In TIG welding with cold wire, something stiff must aim a 1.0 mm wire at the pool just under the tungsten. Take the tungsten's tip as the datum. A clamp on the torch holds the guide parallel to the torch, 44 mm from its axis, between 104 and 124 mm above the tip, in a 9 mm hole. The wire conduit's coupling needs a straight end about 200 mm above the tip. The wire should cross the torch axis 3 to 4 mm below the tip, at less than 45° to the work, and pass a gas cup that is 13 mm wide at its mouth, 8 mm above the tip. A worn copper nozzle with an M5 thread 5 mm long must be easy to change. The place is hot, and we need 300 a year.

The wire needs one smooth path, so the guide is a single bent tube. I use brass C260, which bends cold, takes a clean thread and stands the heat beside the arc.

The tube is 9 mm outside with a 2.5 mm wall. Its 4 mm bore suits an M5 thread and leaves 2 mm of wall round it, so nozzles can be changed without splitting the end.

From the coupling it runs straight for 137 mm, through the clamp. Then it bends by 52° on a 68 mm radius, 7.5 times its diameter, which is gentle for both tube and wire. A straight 8 mm tip holds the 6 mm thread.

The bend moves the end inward by 68 x (1 - cos 52°) + 8 x sin 52° = 32.4 mm, so 11.6 mm remain to the torch axis. The wire crosses it 3.5 mm below the tungsten, at 38° to the work. The tube passes the gas cup by about 2 mm.

CAD program (CadQuery, mm):

```python
"""Wire guide. The origin is the middle of its upper end, 201 mm above the tungsten's tip; z points up, and the torch axis is at y = 44."""

import math
import cadquery as cq

PITCH = 0.8


def polar(r, angle, at=(0, 0)):
    return at[0] + r * math.cos(math.radians(angle)), at[1] + r * math.sin(math.radians(angle))


GUIDE_D = 9
GUIDE_WALL = 2.5
GUIDE_RUN = 137
GUIDE_R = 68
GUIDE_BEND = 52
GUIDE_TIP = 8

bend_centre = (GUIDE_R, -GUIDE_RUN)
bend_middle = polar(GUIDE_R, 180 + GUIDE_BEND / 2, bend_centre)
bend_end = polar(GUIDE_R, 180 + GUIDE_BEND, bend_centre)
tip = polar(GUIDE_TIP, GUIDE_BEND - 90, bend_end)

GUIDE_MOUTH = cq.Plane(origin=(0, *tip), xDir=(1, 0, 0), normal=(0, *polar(1, GUIDE_BEND - 90)))
NOZZLE_HOLE = (5, 6)  # thread, depth

path = (
    cq.Workplane("YZ")
    .moveTo(0, 0)
    .lineTo(0, -GUIDE_RUN)
    .threePointArc(bend_middle, bend_end)
    .lineTo(*tip)
)
guide = cq.Workplane("XY").circle(GUIDE_D / 2).circle(GUIDE_D / 2 - GUIDE_WALL).sweep(path)

m, depth = NOZZLE_HOLE
thread = cq.Workplane(GUIDE_MOUTH).workplane(offset=1).circle(m / 2).extrude(-(depth + 1))
drill = cq.Workplane(GUIDE_MOUTH).circle((m - PITCH) / 2).extrude(-(depth + 2 * PITCH))

result = guide.cut(thread).cut(drill)
```
